Three cranks per reducer, 9,000 a year, each drive two discs in opposite orbits of 2 mm. With z measured back from the output face, the discs fill z 45 to 60 and 60 to 75 and run on needle cages of 38 mm bore, whose rollers touch the crank directly. Tapered bearings of 25 mm bore and 17 mm width stand outside them, at z 26.5 to 43.5 and 76.5 to 93.5, each with a 1.5 mm washer toward the discs. In front, a gear with a JIS D 2001 spline, 20 x 14 x 1.25, sits at z 7.5 to 15 between two 20 mm circlips; a link closes the space at z 2.5. The gear brings 65 Nm in shock, and a bearing takes up to 34 kN. All three cranks must run in phase, and each gear must go on in its one right position.

Rollers run on the eccentrics, so the crank is 16MnCr5, carburised and ground. It is turned from bar with both eccentrics in one piece, 38 mm across, 15 mm wide and offset 2 mm to opposite sides.

Phase is the hard part. A 3 mm index hole in the rear end, 6 mm off the axis toward the front throw, clocks the crank for the eccentrics, the spline and the grinding. A small dimple in the front end marks the gear's position.

The neck behind the spline is 16.8 mm, just under the 17.0 mm spline root, so the hob runs out freely. There 65 Nm gives about 70 MPa in shear. The run-out costs some seat: the front cone sits on 13 of its 17 mm. Undercuts at the shoulders let the grinding wheel finish the seats. The front end stops at z 4, 1.5 mm short of the link.

CAD program (CadQuery, mm):

```python
"""Crankshaft."""

from math import acos, cos, degrees, pi, radians, sin, tan
import cadquery as cq


class Teeth:
    def __init__(self, count, module, angle, shift, backlash, tip_d, dedendum=1.25):
        self.count = count
        self.module = module
        self.angle = angle
        self.shift = shift
        self.backlash = backlash
        self.tip_d = tip_d
        self.dedendum = dedendum

    @property
    def root_d(self):
        return self.module * (self.count + 2 * (self.shift - self.dedendum))


CRANK_SPLINE = Teeth(14, 1.25, 20, 0.8, 0, 19.75, dedendum=1)  # involute spline JIS D 2001, 20 x 14 x 1.25
SPLINE_PITCH = 360 / CRANK_SPLINE.count
GEAR_BACK_Z = 15
GEAR_SEAT_Z = 7.5
THROW = 2
MESH_Z, MESH_W = 45, 30
MESH_BACK_Z = MESH_Z + MESH_W
ECCENTRIC_D = 38
CONE_BORE = 25
TAPER_W = 17
CONE_SEAT_D = CONE_BORE + 0.02
WASHER_T = 1.5
REAR_CUP_Z = MESH_BACK_Z + WASHER_T + TAPER_W
CLIP_GROOVE_D = 19
CLIP_GROOVE_W = 1.3
CRANK_Z = 4
CENTRE_D, CENTRE_MOUTH, CENTRE_DEPTH = 2, 4.25, 4  # DIN 332 A2
SPLINE_END_Z, CRANK_NECK_D, NECK_END_Z = 18, 16.8, 28.5  # the hob runs out in the neck
INDEX_D, INDEX_R, INDEX_DEPTH = 3, 6, 5  # the datum hole for throws, spline and dimple
DIMPLE_D = 1
DIMPLE_DEPTH = 0.2
CRANK_DIMPLE_R = 8
UNDERCUT_W, UNDERCUT_DEPTH = 1, 0.6
CHAMFER, LEAD_IN = 0.5, 1.5


def polar(r, angle):
    return r * cos(radians(angle)), r * sin(radians(angle))


INDEX_AT = (0, INDEX_R)  # toward the front throw
CRANK_DIMPLE_AT = polar(CRANK_DIMPLE_R, 90 - SPLINE_PITCH)


def turned(*corners):
    """A body of revolution from (diameter, z) corners."""
    return (
        cq.Workplane("XZ")
        .polyline([(d / 2, z) for d, z in corners])
        .close()
        .revolve(360, (0, 0, 0), (0, 1, 0))
    )


def ring(bore, outside, z0, z1):
    return turned((bore, z0), (outside, z0), (outside, z1), (bore, z1))


def drilled(d, z0, z1):
    """The room of a hole from z0 to z1, with a 118 degree point."""
    way = 1 if z1 > z0 else -1
    return turned((0, z0), (d, z0), (d, z1), (0, z1 + way * 0.3 * d))


def undercut(seat_d, shoulder_z, way):
    """The round-bottomed run-out of a ground seat, which leaves its shoulder toward way."""
    return (
        cq.Workplane("XZ")
        .pushPoints([(seat_d / 2, shoulder_z + way * UNDERCUT_W / 2)])
        .slot2D(2 * UNDERCUT_DEPTH, UNDERCUT_W)
        .revolve(360, (0, 0, 0), (0, 1, 0))
    )


def centre_holes(z0, z1):
    cone = (CENTRE_MOUTH - CENTRE_D) / 2 / tan(radians(30))
    return [turned((0, z), (CENTRE_MOUTH, z), (CENTRE_D, z + way * cone), (CENTRE_D, z + way * CENTRE_DEPTH),
                   (0, z + way * (CENTRE_DEPTH + 0.3 * CENTRE_D))) for z, way in ((z0, 1), (z1, -1))]


def flank(teeth, d0, d1, steps=4):
    """(radius, angle from the tooth's middle) along an involute flank."""
    pitch_d, alpha = teeth.module * teeth.count, radians(teeth.angle)
    base_d = pitch_d * cos(alpha)
    thick = teeth.module * (pi / 2 + 2 * teeth.shift * tan(alpha)) - teeth.backlash
    d0 = max(d0, base_d)
    points = []
    for d in (d0 + (d1 - d0) * k / steps for k in range(steps + 1)):
        roll = acos(base_d / d)
        points.append((d / 2, degrees(thick / pitch_d + tan(alpha) - alpha - tan(roll) + roll)))
    return points


def tooth_gaps(teeth, z0, z1):
    """All gaps of a wheel from z0 to z1, one of them on -x."""
    half = 180 / teeth.count
    side = flank(teeth, teeth.root_d, teeth.tip_d + 0.4)
    right = [polar(r, a - half) for r, a in side]
    left = [polar(r, half - a) for r, a in side]
    gap = (
        cq.Workplane("XY", origin=(0, 0, z0))
        .moveTo(*right[0])
        .spline(right[1:], includeCurrent=True)
        .lineTo(teeth.tip_d / 2 + 1, 0)
        .lineTo(*left[-1])
        .spline(left[-2::-1], includeCurrent=True)
        .threePointArc((teeth.root_d / 2, 0), right[0])
        .close()
        .extrude(z1 - z0)
        .val()
    )
    return (
        cq.Workplane("XY")
        .polarArray(0, 180, 360, teeth.count)
        .eachpoint(lambda loc: gap.moved(loc))
    )


c, tip_d, middle_z = CHAMFER, CRANK_SPLINE.tip_d, MESH_Z + MESH_W / 2
crank = turned(
    (0, CRANK_Z), (tip_d - c, CRANK_Z), (tip_d, CRANK_Z + c / 2), (tip_d, SPLINE_END_Z),
    (CRANK_NECK_D, SPLINE_END_Z), (CRANK_NECK_D, NECK_END_Z), (CONE_SEAT_D - 2 * LEAD_IN, NECK_END_Z + c),
    (CONE_SEAT_D, NECK_END_Z + c + LEAD_IN), (CONE_SEAT_D, REAR_CUP_Z - c), (CONE_BORE - 2 * c, REAR_CUP_Z), (0, REAR_CUP_Z))

for z, way in ((MESH_Z, -1), (MESH_BACK_Z, 1)):  # the eccentrics
    throw = (0, -way * THROW, 0)
    eccentric = turned(
        (0, z), (ECCENTRIC_D - 2 * c, z), (ECCENTRIC_D, z - way * c), (ECCENTRIC_D, middle_z), (0, middle_z))
    crank = (
        crank.union(eccentric.translate(throw))
        .cut(undercut(ECCENTRIC_D, middle_z, way).translate(throw))
        .cut(undercut(CONE_SEAT_D, z, way))
    )

for z in (GEAR_SEAT_Z - CLIP_GROOVE_W, GEAR_BACK_Z):
    crank = crank.cut(ring(CLIP_GROOVE_D, CONE_BORE, z, z + CLIP_GROOVE_W))

crank = crank.cut(tooth_gaps(CRANK_SPLINE, CRANK_Z, SPLINE_END_Z))

for hole in centre_holes(CRANK_Z, REAR_CUP_Z):
    crank = crank.cut(hole)

crank = crank.cut(drilled(INDEX_D, REAR_CUP_Z, REAR_CUP_Z - INDEX_DEPTH).translate((*INDEX_AT, 0)))
crank = crank.cut(drilled(DIMPLE_D, CRANK_Z, CRANK_Z + DIMPLE_DEPTH).translate((*CRANK_DIMPLE_AT, 0)))

result = crank
```
